A drone's leg folds when this part is drawn along a turning M4 stainless screw. It must push the leg's fork, and be kept from rotating by two fixed side plates. Everything is symmetric about the screw.

- Fork blades: inner faces 6.6 mm apart, outer faces 11.85 mm apart, each with a slot 3.06 mm wide.
- Side plates: inner faces 12 mm apart, outer faces 16 mm apart, each with a straight slot 3.06 mm wide along the screw.
- The fork turns 70° about the part during the stroke.
- Driving force along the screw: up to 72 N.
- On landing, fork and side plates squeeze each side of the part with 70 N.
- Greased, exposed to dust; 2,000 a year.

The fork has to turn about the part while the side plates guide it, so I make it a small barrel with a round pin at each end, threaded across the middle.

Brass runs well on a stainless screw and turns easily. Barrel and both pins come off the lathe on one axis, and the M4 hole is tapped across in a jig.

The pins are 3 mm, with 0.06 mm of play in the slots, and reach 16 mm overall, level with the side plates' outer faces. Each passes through one fork blade and one plate. On landing, 70 N acts over about 2.4 mm between their middles, which gives some 63 MPa of bending in the pin.

The barrel is 6.4 mm long, so it slides between the blades with 0.2 mm to spare. Its 7 mm diameter gives ten turns of thread on the sides toward the pins, but only eight are complete all round, since the barrel curves away. 1.2 mm of brass remains on either side of the screw.

CAD program (build123d, mm):

```python
"""Drive nut. A barrel nut with a cross pin at each end."""

from build123d import *

LEAD_IN = 0.3
LEAD_D = 4
NUT_D = 7
NUT_L = 6.4
NUT_PIN = 3
NUT_SPAN = 16
ALONG_Y = Rot(-90, 0, 0)  # a piece's +z to +y


def rounded(points, radius):
    """A polygon with rounded corners."""
    anticlockwise = sum(a[0] * b[1] - a[1] * b[0] for a, b in zip(points, points[1:] + points[:1])) > 0
    with BuildSketch() as shape:
        Polygon(*(points if anticlockwise else points[::-1]), align=None)
        if radius:
            fillet(shape.vertices(), radius)
    return shape.sketch


def spun(profile):
    """The solid that a profile of (radius, z) gives about the z axis."""
    with BuildPart() as solid:
        revolve(Plane.XZ * rounded(profile, 0), Axis.Z)
    return solid.part


NUT_HALF = [(NUT_D / 2, NUT_L / 2 - LEAD_IN), (NUT_D / 2 - LEAD_IN, NUT_L / 2), (NUT_PIN / 2, NUT_L / 2), (NUT_PIN / 2, NUT_SPAN / 2 - LEAD_IN), (NUT_PIN / 2 - LEAD_IN, NUT_SPAN / 2)]

with BuildPart() as nut:
    add(spun([(0, -NUT_SPAN / 2), *[(r, -z) for r, z in reversed(NUT_HALF)], *NUT_HALF, (0, NUT_SPAN / 2)]))
    with Locations(ALONG_Y):
        Hole(LEAD_D / 2)

result = nut.part
```
